Operators steer a hanging sack gripper with both hands. Its handle frame has two upright legs; this part joins them and is what the hands mostly hold.

- Legs: round tubes, 25 mm across, upright, axes 461 mm apart. The part meets them 107 mm above their lower ends, and the joint is permanent.
- Controls: a valve lever lies between the legs, 113 mm higher. Its tip ends 39 mm behind the plane of the legs. A gloved hand on the part must not touch it.
- Load: 50 N in normal work, and a pull of 300 N in any direction at the middle.
- Surface: nothing sharp; gloves, sweat and cement dust.
- Demand: 300 a year.

A hand wants a round bar, and the controls want distance. A straight bar between the legs would put the knuckles close under the valve lever, so I bend a tube into a flat U that stands out toward the operator. Its axis lies 112 mm in front of the legs, and 140 mm of depth stays free between bar and lever tip.

Tube 22 x 2 in S235 fits a gloved grip. Taken as a beam on two supports, 300 N at the middle gives 300 x 461 / 4 = 34.6 N m. With 577 mm³ that is 60 MPa.

Both bends have a radius of 50 mm on the axis, which leaves 361 mm of straight grip for two hands.

The ends are coped to 25 mm, so that they fit round the front of the legs. The weld then runs round the whole tube, and no open end or sharp edge is left.

CAD program (FreeCAD, mm):

```python
"""Handle bar. It lies as fitted, z up and y toward the operator; y = 0 is 7 mm in front of the legs' axes, z = 0 the bar's own axis."""

import math

import FreeCAD as App
import Part
from FreeCAD import Vector

HOUSING_W = 424
HANDLE_D = 25
HANDLE_WALL = 2
BAR_D = 22
BAR_DEPTH = 105
BAR_R = 50
BAR_GAP = 7
STAY_T = 6
HANDLE_X = HOUSING_W / 2 + STAY_T + HANDLE_D / 2


def bent_u(d, depth, radius):
    """A tube that starts and ends on y = 0, as wide as the handle."""
    x = HANDLE_X
    k = radius * (1 - math.sqrt(0.5))
    start, end = Vector(-x, 0, 0), Vector(x, 0, 0)
    a, b = Vector(-x, depth - radius, 0), Vector(-x + radius, depth, 0)
    c, e = Vector(x - radius, depth, 0), Vector(x, depth - radius, 0)
    path = Part.Wire([
        Part.LineSegment(start, a).toShape(),
        Part.Arc(a, Vector(-x + k, depth - k, 0), b).toShape(),
        Part.LineSegment(b, c).toShape(),
        Part.Arc(c, Vector(x - k, depth - k, 0), e).toShape(),
        Part.LineSegment(e, end).toShape(),
    ])

    def rod(diameter):
        profile = Part.Wire([Part.makeCircle(diameter / 2, start, Vector(0, 1, 0))])
        return path.makePipeShell([profile], True, False)

    return rod(d).cut(rod(d - 2 * HANDLE_WALL))


bar = bent_u(BAR_D, BAR_DEPTH, BAR_R)
for x in (-HANDLE_X, HANDLE_X):
    bar = bar.cut(Part.makeCylinder(HANDLE_D / 2, 2 * BAR_D, Vector(x, -BAR_GAP, -BAR_D)))  # cope

result = bar
Part.show(result)
```
